Please design the hollow motor shaft of a robot joint: 18,000 a year, 3,100 rpm, 2.4 N m. A 19 mm cable tube turns slowly inside it.

Heights in mm from the front bearing's outer face:

| Neighbour | Bore | Height |
|---|---|---|
| Front seal lip | 24 | −3.4 to −2.4 |
| Front bearing | 25 | 0 to 7 |
| Wave generator, four M3 on a 37 circle | 28.02 | 8 to 18 |
| Grease shield | 44.5 | 33.7 to 34.2 |
| Magnet ring, bonded | 30 | 39 to 59 |
| Rear seal, its lip at 60.5 to 61.5 | 28 | 60 to 64 |
| Rear bearing | 25 | 65 to 72 |
| Spacer | 25.1 | 72 to 74 |
| Brake washers, keyed 22.9 across flats | 24.1 | from 74 |
| Circlip, DIN 471, carries 390 N | 24 shaft | 81 to 82.2 |
| Encoder hub, stops on the shaft's end, held by two M2 set screws at 84.3 | 24 | end at 86 |

The shield goes on from the front, after the shaft is in place. Grease must not pass it toward the magnets.

Everything here but two flats and four threads is round and coaxial, so the shaft is turned from C45 bar; the flats are milled, and the threads drilled and tapped. Journals and seal lands are induction hardened; they and the wave generator's seat are then ground.

The 20.5 mm bore leaves 0.75 mm round the cable tube. Both journals are 25.01 mm for a tight bearing fit. Short cones lead the seal lips onto their lands.

The wave generator sits on 28 mm against a 44 mm collar, 6 mm thick, which takes its four M3 threads. The shield must pass this collar, so its bore is too wide for the 32 mm waist. A second 44 mm collar, 4 mm wide, fills that bore and leaves a 0.25 mm gap against grease.

The magnet seat is 29.94 mm, which leaves room for adhesive. Two flats, 22.8 mm across, drive the brake washers and take the encoder hub's set screws. The circlip groove is 22.9 mm in diameter: the spring loads the ring of steel left there to 390 N / 82 mm² = 5 MPa.

The model, in CadQuery:

```python
"""Large rotor shaft. The front bearing's outer face, from which the brief's heights run, lies at z = -53.5."""

import cadquery as cq

BOND = 0.06
JOURNAL_FIT = 0.01
GLAND = (1.2, 2)  # depth and width of an O-ring's groove
BEARING_TOP = 0.5
WASHER_AT = 2.5
SHAFT_FLAT = 0.6
CIRCLIP_TOP = 10.7
SHAFT_TOP = 14.5
SEAL = 4
SEAL_PLAY = 0.5
LIP_LEAD = (0.5, 1.5)
PRELOAD = 1.4
SHORT, CAM_THREAD = 0.3, 7  # a step stands SHORT of a part that is clamped beside it
SHIELD = 0.5
CAM_COLLAR = 6
SLINGER = 4

gear_face = -53  # output face of the gear
gear_seat = -21
cam = 10  # length of the wave generator
cam_screws = (3, 12, 4, 37)  # thread, length, count, circle
cam_hub = (28, 44)  # the shaft's seat and collar for it
rotor_bore = 30
stack = 20
bearing = (25, 37, 7)  # bore, outside, width
circlip = (1.2, 22.9)  # DIN 471: thickness, groove
shaft_bore = 20.5
deck = 18
FLANGE_PILOT = 6.5

seal_d = bearing[0] + 3
brake_d = bearing[0] - 1
flats = brake_d - 2 * SHAFT_FLAT
circlip_at = CIRCLIP_TOP - circlip[0]
pilot_end = gear_face + FLANGE_PILOT
shield_seat = gear_seat + GLAND[0] + SHIELD
waist = rotor_bore + 2
front_bearing = pilot_end - bearing[2]
front_seal = front_bearing - PRELOAD - SEAL_PLAY - SEAL
rear_bearing = deck + BEARING_TOP - bearing[2]
rear_seal = rear_bearing - 1 - SEAL
stack_top = rear_seal - 1
cam_seat = pilot_end + 1 + cam


def steps(start, *lands):
    """Points (radius, z) along lands given as (diameter, z where it ends)."""
    chain = []
    for d, end in lands:
        chain += [(d / 2, start), (d / 2, end)]
        start = end
    return chain


# A cone leads each seal's lip onto its land.
end, top = front_seal + SEAL_PLAY, deck + SHAFT_TOP
drop, lead = LIP_LEAD
journal = bearing[0] + JOURNAL_FIT
r = (brake_d - BOND) / 2

outside = [
    (brake_d / 2 - drop, end),
    *steps(
        end + lead,
        (brake_d, front_bearing),
        (journal, pilot_end),
        (cam_hub[0], cam_seat),
        (cam_hub[1], cam_seat + CAM_COLLAR),
        # Where the grease shield must pass the wave generator's collar, a second collar of that size fills its bore.
        (waist, shield_seat - SLINGER / 2),
        (cam_hub[1], shield_seat + SLINGER / 2),
        (waist, stack_top - stack),
        (rotor_bore - BOND, stack_top),
        (seal_d, rear_bearing - lead),
    ),
    (seal_d / 2 - drop, rear_bearing),
    *steps(rear_bearing, (journal, deck + WASHER_AT - SHORT), (2 * r, top - 0.3)),
    (r - 0.3, top),
]
inside = [
    (shaft_bore / 2 + 0.3, top),
    (shaft_bore / 2, top - 0.3),
    (shaft_bore / 2, end + 0.3),
    (shaft_bore / 2 + 0.3, end),
]

shaft = cq.Workplane("XZ").polyline(outside + inside).close().revolve(360, (0, 0), (0, 1))

screw_holes = (
    cq.Workplane("XY", origin=(0, 0, cam_seat))
    .polarArray(cam_screws[3] / 2, 0, 360, cam_screws[2])
    .circle(cam_screws[0] / 2)
    .extrude(CAM_THREAD)
)

circlip_groove = (
    cq.Workplane("XY", origin=(0, 0, deck + circlip_at - 0.1))
    .circle(bearing[0] / 2)
    .circle(circlip[1] / 2)
    .extrude(circlip[0] + 0.1)
)

# two flats drive the friction washers and take the hub's set screws
flat_cuts = (
    cq.Workplane("XY", origin=(0, 0, deck + WASHER_AT - SHORT / 2))
    .pushPoints([(-flats / 2 - 1, 0), (flats / 2 + 1, 0)])
    .rect(2, brake_d)
    .extrude(SHAFT_TOP)
)

result = shaft.cut(screw_holes).cut(circlip_groove).cut(flat_cuts)
```
